A slip clutch on a robot joint's motor shaft is set by squeezing a spring. This part squeezes it and then keeps the setting for life.

- Shaft: external thread 35 × 0.75 mm.
- Spring: a wave spring, 35 to 45 mm in diameter, 7 mm high when free. It gives 125 N at 3 mm.
- Setting: 0.8 mm each way from that height, turned while the clutch is on a torque gauge.
- Datum: the face on the spring, at the 3 mm setting. A bearing and its carrier begin 3.6 mm beyond it and must never be touched.
- A fixed guide stands 29 mm from the axis.
- A keyed washer takes the clutch's torque, so none reaches this part.
- It spins at 3,000 rpm, in a dry, warm housing.
- Yearly number: 9,000.

Height is the tight dimension. Of the 3.6 mm to the bearing, 0.8 mm is setting travel. A ring 2.5 mm high leaves 0.3 mm at its slackest position and still has 3.3 turns of thread, ample for 125 N.

The spring's rate is 125 / 4 = 31 N/mm, so a full turn of the 0.75 mm pitch changes the force by 23 N. That is fine enough to set against a gauge.

The outside is 45 mm, so the spring bears on the face over its full width. Four 2 mm holes through the face, on a 40 mm circle, take a pin spanner from above, with 1.5 mm of metal on each side.

With no torque on it, thread locker is enough to hold the setting. It is turned, threaded and parted off from tube. Stainless 303 cuts cleanly and needs no plating, which would upset so fine a thread.

The model, in CadQuery:

```python
"""Large clutch nut. Sets the clutch's spring. The keyed washer keeps the slip torque off it."""

import cadquery as cq

NUT_HOLES = (2, 4)  # for its pin spanner: diameter, count
bore, r = 17.5, 22.5  # radii of the shaft and of the clutch washer
high = 2.5

nut = (
    cq.Workplane("XY")
    .circle(r)
    .extrude(high)
    .faces(">Z")
    .edges()
    .chamfer(0.3)
    .faces(">Z")
    .workplane()
    .hole(2 * bore)
)
nut = (
    nut.faces(">Z")
    .workplane(origin=(0, 0, high))
    .polarArray((bore + r) / 2, 0, 360, NUT_HOLES[1])
    .hole(NUT_HOLES[0])
)

result = nut
```
